Four of these hold a lamp's glass chimney upright; 40,000 are needed a year. Zero is the underside of the plate above their inner ends, and radii are from the lamp's axis.
- Glass: foot radius 31.75, standing at +1.2, straight up to +41. It weighs 210 g, and the foot varies a little in size.
- Together the four must hold the glass's weight by friction, at a coefficient of 0.25.
- The glass is pushed in from above by hand, often off centre.
- Plate: outside radius 36, with an edge that rises to +3.5.
- Below the plate: a wall of radius 15.5 to 17.5. At each spring a lug rises from it, 4.2 mm wide outside and tapering to almost a point inside. The lug goes up through plate and spring and is staked over; it can suit a spring up to 1 mm thick.
- It gets hot beside the flame.

Holding 2.1 N at a friction of 0.25 takes 2.1 N from each of four springs, so I aim at about 3 N. The foot's size varies, so the force should come from a long, soft arm.

Spring-hard phosphor bronze, 0.8 mm thick, is blanked and formed on a multi-slide. A flat leg, 8 mm wide, lies under the plate. Its slot fits the lug with 0.1 mm of play and leaves about 1.8 mm of metal either side.

At a radius of 33 mm, still under the plate, the strip narrows to 4 mm. It then turns up round the edge and leans in 15 degrees. It meets the glass at +23.6 on a 10 mm radius, so no edge scratches it. The bending stress is 3 × 24 / 0.427, about 170 MPa.

The last 8 mm flare out at 30 degrees, to 5.3 mm outside the seated glass, and guide it in. The shape given is the seated one; the tool bends the arm further in, to give the force.

The model, in CadQuery:

```python
"""Chimney spring. A strip: out under the plate, up and in to the glass, flared at the tip as a lead-in. z = 0 is the top of its leg."""

from math import cos, radians, sin, sqrt
import cadquery as cq

BODY_T = 2
SPRING_T = 0.8
GAP = 0.1
SPRING_ANGLES = (45, 135, 225, 315)
BODY_R = 17.5
LUG_FLANK = 10.8
FOOT_D = 63.5
SPRING_W, SPRING_ROUND, KNEE_X, KNEE_R, WAIST_R = 4, 1.5, 34.6, 2.4, 10
LEAN, FLARE, FLARE_L = 15, 30, 8  # a long flare, which leads the glass in from 2.5 mm aside
LEG_W, LEG_X, LEG_L = 8, 13, 20  # the wide leg under the plate
ARM_L = (KNEE_X + KNEE_R * cos(radians(LEAN)) - WAIST_R * (1 - cos(radians(LEAN))) - FOOT_D / 2) / sin(radians(LEAN))


def polar(center, radius, angle):
    """The point at an angle on a circle."""
    return (center[0] + radius * cos(radians(angle)), center[1] + radius * sin(radians(angle)))


def lug(spread):
    """The section of one of the wall's lugs, grown by the spread. Its flanks lie parallel to x and y."""
    inner_r = BODY_R - BODY_T
    inner = sqrt(inner_r**2 - LUG_FLANK**2)
    outer = sqrt(BODY_R**2 - LUG_FLANK**2)
    return (
        cq.Workplane("XY")
        .moveTo(LUG_FLANK, inner)
        .lineTo(LUG_FLANK, outer)
        .threePointArc(polar((0, 0), BODY_R, 45), (outer, LUG_FLANK))
        .lineTo(inner, LUG_FLANK)
        .threePointArc(polar((0, 0), inner_r, 45), (LUG_FLANK, inner))
        .close()
        .offset2D(spread)
    )


def spring_leg():
    leg = (
        cq.Workplane("XY")
        .box(LEG_L, LEG_W, SPRING_T, centered=(False, True, False))
        .translate((LEG_X, 0, -SPRING_T))
        .edges("|Z")
        .fillet(SPRING_ROUND)
    )
    slot = lug(GAP).extrude(SPRING_T, both=True).rotate((0, 0, 0), (0, 0, 1), -SPRING_ANGLES[0])
    return leg.cut(slot)


knee = (KNEE_X, KNEE_R)
arm_end = polar(polar(knee, KNEE_R, LEAN), ARM_L, 90 + LEAN)
waist = polar(arm_end, WAIST_R, LEAN)
waist_start, waist_end = 180 + LEAN, 180 - FLARE
waist_mid = (waist_start + waist_end) / 2
knee_mid = (LEAN - 90) / 2
tip = polar(polar(waist, WAIST_R, waist_end), FLARE_L, 90 - FLARE)

spring = (
    cq.Workplane("XZ")
    .moveTo(LEG_X + LEG_L, 0)
    .lineTo(KNEE_X, 0)
    .threePointArc(polar(knee, KNEE_R, knee_mid), polar(knee, KNEE_R, LEAN))
    .lineTo(*arm_end)
    .threePointArc(polar(waist, WAIST_R, waist_mid), polar(waist, WAIST_R, waist_end))
    .lineTo(*tip)
    .lineTo(*polar(tip, SPRING_T, -FLARE))
    .lineTo(*polar(waist, WAIST_R - SPRING_T, waist_end))
    .threePointArc(
        polar(waist, WAIST_R - SPRING_T, waist_mid),
        polar(waist, WAIST_R - SPRING_T, waist_start),
    )
    .lineTo(*polar(knee, KNEE_R + SPRING_T, LEAN))
    .threePointArc(polar(knee, KNEE_R + SPRING_T, knee_mid), (KNEE_X, -SPRING_T))
    .lineTo(LEG_X + LEG_L, -SPRING_T)
    .close()
    .extrude(SPRING_W / 2, both=True)
    .faces(">Z")
    .edges("not |Y")
    .fillet(SPRING_ROUND)
    .union(spring_leg())
)

result = spring
```
